- Function: turns a piston's 10 mm vertical stroke into 10 mm of opposite travel for two gripper jaws, pulling them shut and pushing them open.
- Datum: the jaws' common axis at the gripper's centre, piston down, jaws closed.
- Jaws: each has a T-slot at 45 degrees, running down and outward. Its head is 12.6 mm wide and 3 mm deep, its neck 7.6 mm wide and 3 mm deep. The face pulled on crosses the axis 9 mm from centre.
- Space: a closed round bore of 22 mm, which is also the only way in. The wedge must never touch it.
- Rod: comes from below. Its end face is 7.5 mm under the axis, 11 mm across with flats of 8.97 mm; an M6 screw rises through it to the axis.
- Load: 1.17 kN down at 8 bar, all of it on one jaw at worst. Greased.
- 600 a year.

Stroke and height together must fit the 22 mm bore. A wedge 10 mm high sweeps 20 mm and leaves 1 mm above and below on the centreline. Its long edges are chamfered, 3 mm across at 30 degrees, to follow the round wall.

It is 44 mm long at the bottom and 12 mm wide. Each slope carries a T-slide 2.9 mm thick on a 6 mm web, with 0.1 mm play in the slot. At worst one slide presses with about 1.17 / (0.71 × 1.08) ≈ 1.5 kN on some 49 mm², or 31 MPa. That is a sliding contact, so I mill the wedge from 16MnCr5, case harden it, grind the slides and blacken it.

A cross slot 9 mm wide and 2.5 mm deep takes the rod's flats and keeps the wedge square to the piston. The M6 thread goes right through and gives the screw 7.5 mm of engagement.

The model, in build123d:

```python
"""Wedge. The origin is in the middle of its underside, 10 mm below the jaws' axis when they are closed."""

from math import cos, radians, sin, tan
from build123d import *

ROOT_R = 0.5  # inside corners of hardened pieces
STROKE = 10
WEDGE_FLATS = 9
WEDGE_SEAT = 2.5
BOLT_M = 6
SLOPE = 45
HOOK_X = 9  # where the pulling face crosses the axis of a closed jaw
WEDGE_L, WEDGE_W, WEDGE_H = 44, 12, 10  # passes along the guide bore
WEDGE_CHAMFER, WEDGE_CHAMFER_ANGLE = 3, 30
WEB_W, SLIDE_T, HOOK_GROOVE = 6, 3, 3.5  # the T-shaped slides
SLIDE_PLAY = 0.1  # the slides only drive the jaws, and need not guide them
WEDGE_DROP = (WEDGE_H + STROKE) / 2  # its underside below the jaw axis, when closed
SIDES = (-1, 1)


def slope_plane(side=1, z=0):
    """The pulling face of the hook: x runs down the slope, z points into the jaw."""
    s = radians(SLOPE)
    return Plane((side * HOOK_X, 0, z), x_dir=(side * cos(s), 0, -sin(s)), z_dir=(side * sin(s), 0, cos(s)))


# A head with a T-shaped slide down each slope, and a cross slot for the rod's flats
half, land, rise = WEDGE_W / 2, WEDGE_W / 2 - WEDGE_CHAMFER, WEDGE_CHAMFER * tan(radians(WEDGE_CHAMFER_ANGLE))
with BuildPart() as wedge:
    with BuildSketch(Plane.YZ):
        Polygon((-land, 0), (land, 0), (half, rise), (half, WEDGE_H - rise), (land, WEDGE_H),
                (-land, WEDGE_H), (-half, WEDGE_H - rise), (-half, rise), align=None)
    extrude(amount=WEDGE_L / 2, both=True)
    for side in SIDES:
        hook = slope_plane(side, WEDGE_DROP)
        split(bisect_by=hook.offset(SLIDE_T - SLIDE_PLAY / 2), keep=Keep.BOTTOM)
        with BuildSketch(Plane(hook.origin, x_dir=hook.z_dir, z_dir=hook.x_dir)):
            with Locations([((SLIDE_PLAY - HOOK_GROOVE) / 2, flank * (WEB_W + WEDGE_W) / 2) for flank in SIDES]):
                RectangleRounded(HOOK_GROOVE, WEDGE_W, ROOT_R)
        extrude(amount=WEDGE_L / 2, both=True, mode=Mode.SUBTRACT)
    with BuildSketch(Plane.XZ):
        RectangleRounded(WEDGE_FLATS, 2 * WEDGE_SEAT, ROOT_R)
        with Locations([(side * WEDGE_FLATS / 2, 0) for side in SIDES]):
            RegularPolygon(ROOT_R, 4)
    extrude(amount=WEDGE_W, both=True, mode=Mode.SUBTRACT)
    Hole(BOLT_M / 2)

result = wedge.part
```
